Around an AGV's waist a gap of 2 separates the fixed upper shell from the removable lower covers. This strip hides it at the front and, lower down, at the rear; both places take the same piece. 600 a year. The datum is the middle of the gap.
- Shell and cover lie flush, bowed outward at a radius of 600.
- The strip ends 172.7 either side of the centre plane, where side strips go on.
- It is bonded to the cover below the gap and comes off outward with it, so it must not stick to the shell or catch on it.
- At the front, a lamp's lower edge stands 17 above the datum.
- In the middle of the front cover is an opening for charging, 110 wide, its upper edge 15 below the datum.
- Visible from every side; hands touch it.

The strip only has to look straight and hold by its bond, so it is thin: 1 mm of 5052, laser-cut, rolled to the bow, brushed and powder coated. It needs no tool, and aluminium doesn't rust where hands wear the paint.

At 32 high it reaches 16 either way from the gap's middle. That gives 15 of overlap on the cover for the adhesive and the same on the shell, where it only lies in front. Above the charging opening the cover leaves 14, and the strip's last 1 hangs free; the adhesive stops at the opening's edge. The strip stops 1 short of the lamp. Being the same above and below, it fits both ends of the robot.

Its inner face stands 0.2 off the sheets. Below the gap that is the adhesive's thickness; above it, it is the clearance that lets the strip slide off with its cover. The ends stop 0.25 short of the joint line, half of a 0.5 gap to the side strips. The edges are broken by 0.3.

CAD program (OpenSCAD, mm):

```openscad
// End trim, drawn at the rear. z = 0 is the middle of the gap; the sheets' outer face crosses the centre plane at x = 300.
//
// Each trim is bonded to its cover and comes on with it from outside, over the shell's lower edge.

$fn = 96;  // also the number of facets along the bow

BODY_X = 300;
BODY_Y = 215;
BODY_BOW = 600;
BODY_CORNER = 55;
ROLL_FLAT = 6;  // straight between a bow and a corner
SEAM = 0.5;
TRIM_H = 32;
TRIM_T = 1;
GLUE = 0.2;
EDGE_BREAK = 0.3;  // on cut edges that a hand meets: milled on plates, brushed on covers and trims
eps = 0.05;

// The bow's last normal, and the direction of the straight that follows it.
turn = asin((BODY_Y - BODY_CORNER) / norm([BODY_BOW - BODY_CORNER, ROLL_FLAT]))
    - atan2(ROLL_FLAT, BODY_BOW - BODY_CORNER);
out = [cos(turn), sin(turn)];
along = [-sin(turn), cos(turn)];

// A point beside the right straight: s along it from the end of the bow, grow outward from the body.
function beside(s, grow) = [BODY_X - BODY_BOW, 0] + out * (BODY_BOW + grow) + along * s;

// Closes half an outline with its mirror image across the centre plane.
function both_sides(half) = concat(half, [for (i = [len(half) - 1 : -1 : 0]) [half[i].x, -half[i].y]]);

// The bowed end of the body with its two straights, grown outward by grow.
module plan(grow = 0) {
    half = [
        for (i = [0 : $fn / 2])
            let (a = turn * i / ($fn / 2))
            if (i > 0) [BODY_X - BODY_BOW + (BODY_BOW + grow) * cos(a), (BODY_BOW + grow) * sin(a)]
    ];
    polygon(concat(
        [[BODY_X + grow, 0]],
        both_sides(concat(half, [beside(ROLL_FLAT, grow), beside(ROLL_FLAT, grow - 60)]))
    ));
}

module slab(grow, z, height) {
    translate([0, 0, z]) linear_extrude(height) plan(grow);
}

// The outer skin, chamfered at the top and bottom.
module outside(grow, height, size) {
    hull() {
        slab(grow, -height / 2 + size, height - 2 * size);
        slab(grow - size, -height / 2, height);
    }
}

// The space within the inner skin, flared at the top and bottom.
module inside(grow, height, size) {
    slab(grow, -height / 2 - eps, height + 2 * eps);
    for (k = [0, 1]) mirror([0, 0, k])
        hull() {
            slab(grow - eps, height / 2 - size - eps, eps);
            slab(grow + size + eps, height / 2 + eps, eps);
        }
}

// The part of the outline that an end panel takes: up to the middle of the straights,
// with the cut ends chamfered towards both skins.
module end_panel_area(gap, inner, outer, size) {
    seam = ROLL_FLAT / 2 + gap;
    polygon(both_sides([
        beside(seam - size - 1, -40),
        beside(seam - size - 1, inner - 1),
        beside(seam, inner + size),
        beside(seam, outer - size),
        beside(seam - size - 1, outer + 1),
        beside(seam - size - 1, 80)
    ]));
}

edge = EDGE_BREAK;

difference() {
    intersection() {
        outside(GLUE + TRIM_T, TRIM_H, edge);
        translate([0, 0, -TRIM_H / 2 - 1])
            linear_extrude(TRIM_H + 2)
                end_panel_area(-SEAM / 2, GLUE, GLUE + TRIM_T, edge);
    }
    inside(GLUE, TRIM_H, edge);
}
```
